Holds a robot thumb's swing bearings and the servo that swings it. Datum: swing axis at the turntable's underside; z up the axis, x outward, y back.

- Two flanged bearings, 4 x 9 x 4 mm, flange 10.3 x 1: centres 10 apart, outer faces at z -0.5 and -14.5.
- Frame face at y 43: M3 screws at x -17 and 14, z -5.8; keyway from x -8.15 to 4.15, z -7.65 to -3.85, 1.8 deep.
- Servo, 22.8 x 12.2 mm: shaft at (-24, 19) pointing down, ears resting at z 9.65, ear holes at y 10.4 and 38.2. Its bosses, 11.6 and 5.6 mm, reach 8.3 below the ears' resting face.
- Its link runs at z -1.6 to a pin 10.5 from the axis; its horn, under the link, reaches down to z -5.35 and 10 from the shaft.
- The turntable's lug, radius 7.3 to 11 and reaching z -3.3, lies from -35° to 0° off x and swings 80° clockwise, seen from above. Stop it 3° past each end.
- Clear the frame's foot, whose top starts at x -33.7, z -12.3 and falls outward at 28°, and the hand's back cover, which curves in to about x -35 at y 43, beside the tray's floor.
- Loads: 113 N across from the link at stall; 10 N knock, 122 mm out.
- 100 yearly.

The knock and the link decide the bearing seats: 10 N x 122 mm over 10 mm is about 122 N on each bearing, and the link's 113 N, 0.9 mm above the upper one's middle, puts about 123 N on that one. Both at once, 245 N, press its 9 x 2.7 mm seat at about 10 N/mm², well below the 45 or so at which PETG yields. One reamed bore of 8.98 mm runs through a 13 mm boss, so both seats are in line and grip their rings by 0.02 mm.

The servo must hang out over its own horn and link. I carry it in a tray 7.5 mm deep with 4.5 mm walls, because the link's 113 N pushes across it. The tray's floor is open for the servo's bosses.

A shelf 2.1 mm thick closes the space under the thumb. Recessed in it are the link's path and an arc for the turntable's lug, whose ends are the swing's stops.

A tapered key and two M3 inserts fix the back to the frame. At this number I print it in PETG, standing on its underside with supports.

The part in build123d (millimetres):

```python
"""Thumb bracket. The shelf under the thumb, with the seats of the swing bearings and the swing servo's stool."""

import math
from build123d import *

LEAD_IN = 0.3
INSERT_M3 = (4, 4)
PILOT = 1.6
RUN_GAP = 0.3
PILOT_DEPTH = 5.3
ZERO_MARK = (1.5, 0.8, 0.5)  # length, width, height; at its servo's middle pulse the horn is pushed on pointing at it
SERVO_L = 22.8
SERVO_W = 12.2
SERVO_UP = 6.8
SERVO_AXIS = 6.1
SERVO_EAR_T = 2.5
SERVO_PITCH = 27.8
SERVO_BOSS = 11.6
SERVO_GEAR = 5.6
SERVO_GEAR_X = -6.6
SERVO_MID = SERVO_AXIS - SERVO_L / 2
SERVO_HOLES = [SERVO_MID - SERVO_PITCH / 2, SERVO_MID + SERVO_PITCH / 2]
SERVO_ROOM = 0.25
HORN_T = 2.5
SHORT_HORN_TOP = 17.5
LINK_SHOULDER = 2.5
UNDER_HORN = SHORT_HORN_TOP - HORN_T - LINK_SHOULDER / 2
THUMB_AT = (3.5, -25, 83.7)
SWING_TRAVEL = 80
SWING_SERVO = (-24, 19)
SWING_LINK_Z = -1.6
SWING_CRADLE = (4.5, 7.5)  # wall and depth of the tray that carries the swing servo out over its horn and link
SWING_LUG, OVER_SWING, LUG_FOOT = (7.3, 11, -35, 0), 3, -3.3  # radii and angles of the stop lug; it lands so far past each end
BEARING_OD = 9
BEARING_W = 4
BEARING_FLANGE = (10.3, 1)
BEARING_SEAT, BEARING_TOP, BEARING_SPAN, BEARING_BOSS = BEARING_OD - 0.02, -0.5, 10, 13  # span: from centre to centre
BEARING_FOOT = BEARING_TOP - BEARING_SPAN - BEARING_W
SHELF_TOP, SHELF_FLOOR, SHELF_EDGE, BRACKET_WEB, BRACKET_FOOT = -1.3, -3.4, 1.2, -6, BEARING_FOOT + BEARING_FLANGE[1]
SHELF = [(-13.2, -13.2, 13), (36.8, -13.2, 15), (36.8, 17, 4), (-13.2, 17)]
BRACKET_SCREWS = [(-17, -5.8), (14, -5.8)]
SPINE_Y = 18
FRONT = Plane.XZ


def outline(points, plane=Plane.XY):
    """A face through corners; a third number rounds the corner."""
    marks = []
    for a, b, c in zip(points[-1:] + points, points, points[1:] + points[:1]):
        p = Vector(b[:2])
        u, v = (Vector(a[:2]) - p).normalized(), (Vector(c[:2]) - p).normalized()
        half, r = math.radians(u.get_angle(v)) / 2, b[2] if len(b) > 2 else 0
        marks.append((p + u * (r / math.tan(half)), p + (u + v).normalized() * (r / math.sin(half) - r), p + v * (r / math.tan(half))) if r else (p,))
    edges = []
    for mark, following in zip(marks, marks[1:] + marks[:1]):
        if len(mark) == 3:
            edges.append(Edge.make_three_point_arc(*mark))
        edges.append(Edge.make_line(mark[-1], following[0]))
    face = Face(Wire(edges))
    return plane * (face if face.normal_at().Z > 0 else -face)


def oblong(x0, x1, y0, y1, radius=0):
    return [(x0, y0, radius), (x1, y0, radius), (x1, y1, radius), (x0, y1, radius)]


def sector(inner, outer, start, end):
    """Part of a ring; its angles count from +X."""
    arcs = [Edge.make_circle(r, start_angle=start, end_angle=end) for r in (inner, outer)]
    return Face(Wire([*arcs, *(Edge.make_line(arcs[0] @ t, arcs[1] @ t) for t in (0, 1))]))


def front(y):
    """The plane of (x, z) outlines at y; it faces the palm side."""
    return FRONT.offset(-y)


def block(x0, x1, y0, y1, z0, z1):
    return Solid.make_box(x1 - x0, y1 - y0, z1 - z0, Plane((x0, y0, z0)))


def rod(d, start, way, length):
    return Solid.make_cylinder(d / 2, length, Plane(start, z_dir=way))


def hole(d, mouth, way, depth, lead=LEAD_IN):
    """A hole with a lead-in at its mouth."""
    section = outline([(0, 0), (d / 2 + lead, 0), (d / 2, lead), (d / 2, depth), (0, depth)], FRONT)
    return Plane(mouth, z_dir=way) * Solid.revolve(section, 360, Axis.Z)


def servo_window(z0, z1):
    return block(SERVO_AXIS - SERVO_L - SERVO_ROOM, SERVO_AXIS + SERVO_ROOM, -SERVO_W / 2 - SERVO_ROOM, SERVO_W / 2 + SERVO_ROOM, z0, z1)


def servo_pilots():
    return [hole(PILOT, (x, 0, SERVO_EAR_T), (0, 0, 1), PILOT_DEPTH) for x in SERVO_HOLES]


def zero_mark(at, angle, face):
    """A rib on the horn's side of a servo's seat."""
    length, width, height = ZERO_MARK
    return Rot(0, 0, angle) * block(at - length, at, -width / 2, width / 2, face, face + height)


SWING_SEAT = Plane((*SWING_SERVO, SWING_LINK_Z + UNDER_HORN), x_dir=(0, -1, 0), z_dir=(0, 0, -1))


def bracket_key(grow=0):
    return outline(oblong(-8 - grow, 4 + grow, -7.5 - grow, -4 + grow), front(SPINE_Y - THUMB_AT[1]))


back, (x, y), top = SPINE_Y - THUMB_AT[1], SWING_SERVO, SWING_SEAT.origin.Z - SERVO_EAR_T
half, floor, (inner, outer, start, end) = SERVO_W / 2 + SERVO_ROOM + 2, LUG_FOOT - RUN_GAP, SWING_LUG
wide, deep = SERVO_W / 2 + SERVO_ROOM + SWING_CRADLE[0], SWING_CRADLE[1]
with BuildPart() as part:
    extrude(outline(SHELF, Plane.XY.offset(SHELF_FLOOR)), SHELF_TOP - SHELF_FLOOR)
    fillet(part.edges().group_by(Axis.Z)[-1], SHELF_EDGE)
    extrude(outline([(-BEARING_BOSS / 2, -BEARING_BOSS / 2, 6), (10, -BEARING_BOSS / 2, 6), (20, 10, 10), (20, back), (x - half, back), (x - half, 30), (-11, 26, 4), (-11, 6, 4), (-BEARING_BOSS / 2, 2)], Plane.XY.offset(BRACKET_FOOT)), SHELF_TOP - BRACKET_FOOT)
    extrude(outline(oblong(-6, 14, 12, 34, 3), Plane.XY.offset(BRACKET_FOOT)), BRACKET_WEB - BRACKET_FOOT, mode=Mode.SUBTRACT)
    chamfer(part.edges().group_by(Axis.Z)[0].sort_by(Axis.X)[0], 2)  # clears the frame's foot
    with BuildSketch(Plane.XY.offset(SHELF_FLOOR)):  # floor under the lug
        Circle(outer + 1.8)
    extrude(amount=-2, taper=30)
    extrude(Pos(0, 0, floor) * sector(inner - RUN_GAP, outer + RUN_GAP, start - SWING_TRAVEL - OVER_SWING, end + OVER_SWING), 4, dir=(0, 0, 1), mode=Mode.SUBTRACT)  # its ends stop the lug
    extrude(outline([(-16, 4), (11, 4, 2), (11, 17, 2), (-16, 17)], Plane.XY.offset(floor)), 4, mode=Mode.SUBTRACT)  # the swing link runs here
    add(rod(BEARING_BOSS - 0.2, (0, 0, floor), (0, 0, 1), SHELF_TOP - floor))
    add(block(x - half, x + wide, 30, back, SHELF_TOP, top))
    extrude(outline([(x - wide, y - 11.5, 2), (x + wide, y - 11.5, 2), (x + wide, back), (x - half, back), (x - wide, 34, 6)], Plane.XY.offset(top - deep)), deep)  # it tapers to clear the back cover
    add([SWING_SEAT * s for s in (servo_window(0, SERVO_UP + 0.6), *servo_pilots())], mode=Mode.SUBTRACT)
    for d, u in ((SERVO_BOSS, 0), (SERVO_GEAR, SERVO_GEAR_X)):  # the servo's bosses pass the tray's floor
        add(SWING_SEAT * rod(d + 2 * RUN_GAP, (u, 0, SERVO_EAR_T), (0, 0, 1), deep), mode=Mode.SUBTRACT)
    add(SWING_SEAT * zero_mark(11.5, 0, SERVO_EAR_T + deep))
    seat = BEARING_TOP - BEARING_FLANGE[1]
    add([hole(BEARING_SEAT, (0, 0, seat), (0, 0, -1), seat - BRACKET_FOOT), hole(BEARING_SEAT, (0, 0, BRACKET_FOOT), (0, 0, 1), BEARING_W)], mode=Mode.SUBTRACT)
    add(rod(BEARING_FLANGE[0] + 0.5, (0, 0, seat), (0, 0, 1), 2), mode=Mode.SUBTRACT)
    add([hole(INSERT_M3[0], (u, back, w), (0, -1, 0), 6.5) for u, w in BRACKET_SCREWS], mode=Mode.SUBTRACT)
    extrude(bracket_key(), 1.5, dir=(0, 1, 0), taper=10)

result = part.part
```
